Soft grip for the cross bar of a hand-wound fruit press; one goes on each end.

- Bar: steel tube, 16 mm outside, zinc plated, end chamfered 0.5 mm. A groove 5 mm wide and 14.6 mm in diameter is centred 7 mm from the end.
- The bar slides in a 16.5 mm hole through the screw's head, which is 30 mm in diameter. The grips alone stop it from slipping out, so each must be too big for the hole and must not come off.
- One hand pushes sideways on it with 100 N, at times 200 N. The hands are often wet and sticky.
- The bar's open end must be covered.
- At the lowest setting the bar's centreline passes 39 mm above the frame.
- It goes on by hand, without glue.
- 6,000 a year.

A full hand needs close to 100 mm, so the grip is 112 mm long with a 26 mm body. A 30 mm collar at each end leaves 97 mm between them and stops a wet hand from sliding off. The inner collar also meets the screw's head, far too big for its hole. The 15 mm radius clears the frame by 24 mm.

I mould it in TPE, soft enough to stretch on. The bore is 15.2 mm, so it grips the 16 mm bar along 107 mm. Friction alone may give way when wet, so a ring 0.8 mm high inside the bore drops into the bar's groove. The far end is closed, 5 mm thick in the middle and slightly domed.

The collars would lock in a mould that opened lengthwise, so the mould splits along the grip and a side core forms the bore. The ring's 45° flanks let it strip off that core. Between the collars the wall is an even 5.4 mm.

The model, in CadQuery:

```python
"""Grip. Open at z = 0; a ring in its bore catches in the bar's groove."""

import cadquery as cq

GRIP_D, GRIP_L, GRIP_END, GRIP_BORE = 26, 112, 5, 15.2  # the bore is stretched onto the bar
CATCH_FROM_END = 7
RING_W, RING_H = 4, 0.8  # ring in the grip's bore
COLLAR_D, COLLAR_W, COLLAR_R, GRIP_CROWN = 30, 5, 1.5, 2
GRIP_DEPTH = GRIP_L - GRIP_END

top = GRIP_L - GRIP_CROWN
ring_z = GRIP_DEPTH - CATCH_FROM_END
crown_r = ((COLLAR_D / 2) ** 2 + GRIP_CROWN**2) / (2 * GRIP_CROWN)
crown_mid = (COLLAR_D / 4, GRIP_L - crown_r + (crown_r**2 - (COLLAR_D / 4) ** 2) ** 0.5)

result = (
    cq.Workplane("XZ")
    .polyline([
        (0, GRIP_L),
        (0, GRIP_DEPTH),
        (GRIP_BORE / 2, GRIP_DEPTH),
        # ring with 45 degree flanks
        (GRIP_BORE / 2, ring_z + RING_W / 2),
        (GRIP_BORE / 2 - RING_H, ring_z + RING_W / 2 - RING_H),
        (GRIP_BORE / 2 - RING_H, ring_z - RING_W / 2 + RING_H),
        (GRIP_BORE / 2, ring_z - RING_W / 2),
        (GRIP_BORE / 2, 0),
        (COLLAR_D / 2, 0),
        (COLLAR_D / 2, COLLAR_W),
        (GRIP_D / 2, COLLAR_W + COLLAR_R),
        (GRIP_D / 2, top - COLLAR_W - COLLAR_R),
        (COLLAR_D / 2, top - COLLAR_W),
        (COLLAR_D / 2, top),
    ])
    .threePointArc(crown_mid, (0, GRIP_L))
    .close()
    .revolve(360, (0, 0, 0), (0, 1, 0))
    # both rims of both collars
    .edges("%CIRCLE")
    .filter(lambda e: abs(e.radius() - COLLAR_D / 2) < 1e-4)
    .fillet(COLLAR_R)
)
```
